- A non-return valve's moving piece, in a high-pressure water pump.
- Datum: the 10 mm bore of the seat, where its cone starts.
- Seat: the cone opens at 45 degrees to the axis, from 10 to 14 mm in diameter over 2 mm.
- Guide: four legs round the axis, 15.35 mm apart at their closest. Ledges on them, from 11 mm in diameter outward, stop the piece after 2.5 mm of lift.
- Spring: 6.5 mm outside, pressing on the middle of the piece with 1.5 N.
- Load: up to 155 bar from the spring's side when shut; it opens and shuts 950 times a minute.
- Water to 60 °C, with detergent.
- Six per pump: 30,000 a year.

It should be light, seal on a cone and stay straight. A small dish does all three: 304 stainless sheet, blanked, drawn once, turned at the rim, and ground on its sealing side.

The dish's wall leans at 45 degrees like the seat and touches it from about 11.7 to 14 mm in diameter. Its rim is 15 mm across, which gives 0.17 mm of play a side in the guide, and it meets the ledges on all four legs, so the valve can't tilt at full lift. The draw leaves the edge square to the leaning wall, which would put its top 1.9 x 0.707 = 1.3 mm too low for the ledges; so the blank is cut larger, and the rim turned upright to 15 mm. The spring sits on the flat floor inside.

Thickness comes from the shut valve. Taken as a flat plate over 11.7 mm, 155 bar gives 1.24 x 15.5 x (5.84/1.9)² = 182 MPa in 1.9 mm, below the 210 MPa or so where 304 yields. Sheet of 1.5 mm would pass 250 MPa. A generous bend, R3.9 outside, suits the single draw.

CAD program (FreeCAD, mm):

```python
"""Valve, along z with the spring's side up. The seat's cone starts at z = 2."""

from math import cos, radians, sin, sqrt, tan
import FreeCAD as App
import Part
from FreeCAD import Vector

SEAT_BORE = 10
SEAT_FLANGE = (19.5, 2)
VALVE_D = 15
VALVE_T = 1.9
VALVE_Z = 1.7


def slope(angle):
    return tan(radians(angle))


def valve_form(inset, reach):
    """The line of the valve's 45 degree dish, out to the radius reach: its outside, or with inset its inside.

    Gives the start, middle and end of the rounded corner and the point at the rim.
    """
    x, z = (SEAT_BORE / 2 - SEAT_FLANGE[1] + VALVE_Z - inset * slope(22.5), VALVE_Z + inset)
    rim = z + reach - x
    radius = 2 + VALVE_T - inset
    setback = radius * slope(22.5)
    return (
        Vector(x - setback, 0, z),
        Vector(x - setback + radius * sin(radians(22.5)), 0, z + radius * (1 - cos(radians(22.5)))),
        Vector(x + setback / sqrt(2), 0, z + setback / sqrt(2)),
        Vector(reach, 0, rim),
    )


outer = valve_form(0, VALVE_D / 2)
inner = valve_form(VALVE_T, VALVE_D / 2)
bottom = Vector(0, 0, VALVE_Z)
top = Vector(0, 0, VALVE_Z + VALVE_T)

profile = Part.Wire([
    Part.LineSegment(bottom, outer[0]).toShape(),
    Part.Arc(outer[0], outer[1], outer[2]).toShape(),
    Part.LineSegment(outer[2], outer[3]).toShape(),
    Part.LineSegment(outer[3], inner[3]).toShape(),
    Part.LineSegment(inner[3], inner[2]).toShape(),
    Part.Arc(inner[2], inner[1], inner[0]).toShape(),
    Part.LineSegment(inner[0], top).toShape(),
    Part.LineSegment(top, bottom).toShape(),
])
valve = Part.Face(profile).revolve(Vector(0, 0, 0), Vector(0, 0, 1), 360)

result = valve
Part.show(result)
```
